This is the surface on which our robot carries a rack of 800 kg.

Datum is the top of the slewing ring below it, at the ring's axis. The ring's flat face reaches from 182 to 206 mm radius and has eight M8 threads on a 388 mm circle. The rack rests on two parallel bearers, 480 mm apart, and wants support as far out as possible. Nothing may stand outside a 680 mm circle, or more than 15 mm above the datum, including 3 mm of rubber on top.

A camera looks up through the middle and sees a circle of 112 mm. A sensor at 264 mm radius, its face 4.8 mm below the datum, needs a steel target once per turn.

In a hard stop the bearers' ends press with about 4 kN each at 310 mm radius. 300 a year. Scratches and dust are normal.

A flat disc suits both ring and bearers. I make it 660 mm across, close to the limit, because the supported length of the bearers keeps the rack from tipping.

At 10 mm thick, with the rubber, it stands 13 mm high. The worst load overhangs the ring's face by 104 mm: 4 kN × 104 mm is 416 N m. If about 250 mm of width shares it, the stress is 100 MPa. 6061-T6 yields at about 240, so that will do, though the spread is to be tested. A steel disc would weigh almost three times as much.

The disc is laser-cut, which needs no tooling at 300 a year, and powder-coated. Eight countersunk M8 holes match the ring, so no screw head touches the rack. The 150 mm opening leaves 19 mm round the camera's view. An M6 thread at 264 mm radius takes a steel screw from below, whose head is the sensor's target.

The model, in build123d:

```python
"""Top plate."""

import math
from build123d import *

OUTER_PCD = 388
DISC_D = 660
DISC_T = 10
DISC_BORE = 150
DISC_SINK = 18
ZERO_AT = (-183, -190)
CLEAR = {3: 3.4, 4: 4.5, 5: 5.5, 6: 6.6, 8: 9, 10: 11}
ON, UNDER = (Align.CENTER, Align.CENTER, Align.MIN), (Align.CENTER, Align.CENTER, Align.MAX)


def polar(r, degrees, about=(0, 0)):
    return about[0] + r * math.cos(math.radians(degrees)), about[1] + r * math.sin(math.radians(degrees))


def bolt_circle(pcd, count, start=0, about=(0, 0)):
    return [polar(pcd / 2, start + 360 * k / count, about) for k in range(count)]


OUTER_HOLES = bolt_circle(OUTER_PCD, 8)


def drill(points, d, top, depth, plane=Plane.XY, tip=False):
    """Holes in the part being built, from the height top of that plane down; tip leaves the drill's cone."""
    with Locations(plane.offset(top)), Locations(*points):
        Cylinder(d / 2, depth, align=UNDER, mode=Mode.SUBTRACT)
        if tip:
            with Locations((0, 0, -depth)):
                Cone(0, d / 2, 0.3 * d, align=UNDER, mode=Mode.SUBTRACT)


def rounds(*steps, mode=Mode.ADD):
    """Cylinders about z in the part being built: diameter, from, to."""
    for d, low, high in steps:
        with Locations((0, 0, low)):
            Cylinder(d / 2, high - low, align=ON, mode=mode)


with BuildPart() as plate:
    rounds((DISC_D, 0, DISC_T))
    rounds((DISC_BORE, 0, DISC_T), mode=Mode.SUBTRACT)
    with Locations(*[(*p, DISC_T) for p in OUTER_HOLES]):
        CounterSinkHole(CLEAR[8] / 2, DISC_SINK / 2, counter_sink_angle=90)  # ISO 10642 M8
    drill([ZERO_AT], 6, DISC_T, DISC_T)  # a steel screw here marks the turntable's zero

result = plate.part
```
